Two spring catches hold the incubator's door shut. Each spring has a flat foot inside the door, held by two M4 x 8 screws that come in from the back. I need the piece that these screws thread into.

Take the foot's free edge as datum. The foot is 46 mm long and 0.61 mm thick, and flat for 12.9 mm; there the spring bends up into the door at 2.5 mm inside radius. The screws are 7 mm from the free edge and 35 mm apart. They first pass through the door's 1.21 mm rail and the foot. Beyond the free edge 17 mm is clear.

The rail is 62 mm wide and hides the place, so nobody can hold a spanner there.

Opening the door pulls each catch with (60 N × 614 + 27 N × 357)/662/2 = 35 N; the 27 N of gasket push is an estimate. It sits in lab air. We use 1200 a year.

Two loose nuts would spin behind the rail with no spanner to stop them. One plate with both threads can't turn, so the screws are driven from outside alone.

The plate is 12 mm wide. It starts 1 mm inside the foot's free edge and ends where the bend begins, so it clamps flat. Its 47 mm length covers the whole 46 mm foot.

At 35 N a catch, strength doesn't decide the thickness; the thread does. With 4.76 mm of steel the M4 thread has 4.76/0.7 = 6.8 turns. The screw reaches 8 − 1.21 − 0.61 = 6.2 mm past the foot, so it fills every turn and stands out 1.4 mm.

It is laser-cut from galvanised sheet, then drilled and tapped, which needs no tool of its own at 1200 a year.

The part in build123d (millimetres):

```python
"""Catch plate. The origin is midway between the screws, 7 mm in from the foot's free edge; z = 0 lies on the foot, and z points into the door."""

from build123d import *

CATCH_PITCH = 35
CATCH_PLATE_T = 4.76
CUT = Mode.SUBTRACT


def holes(places, d, z=0, depth=None):
    """Holes along z in the part that is being built: through, or a depth each way from z."""
    with Locations(*[(x, y, z) for x, y in places]):
        Cylinder(d / 2, 2 * (depth or 100), mode=CUT)


with BuildPart() as plate:
    with BuildSketch():
        RectangleRounded(12, CATCH_PITCH + 12, 2)
    extrude(amount=CATCH_PLATE_T)
    holes([(0, -CATCH_PITCH / 2), (0, CATCH_PITCH / 2)], 4)

result = plate.part
```
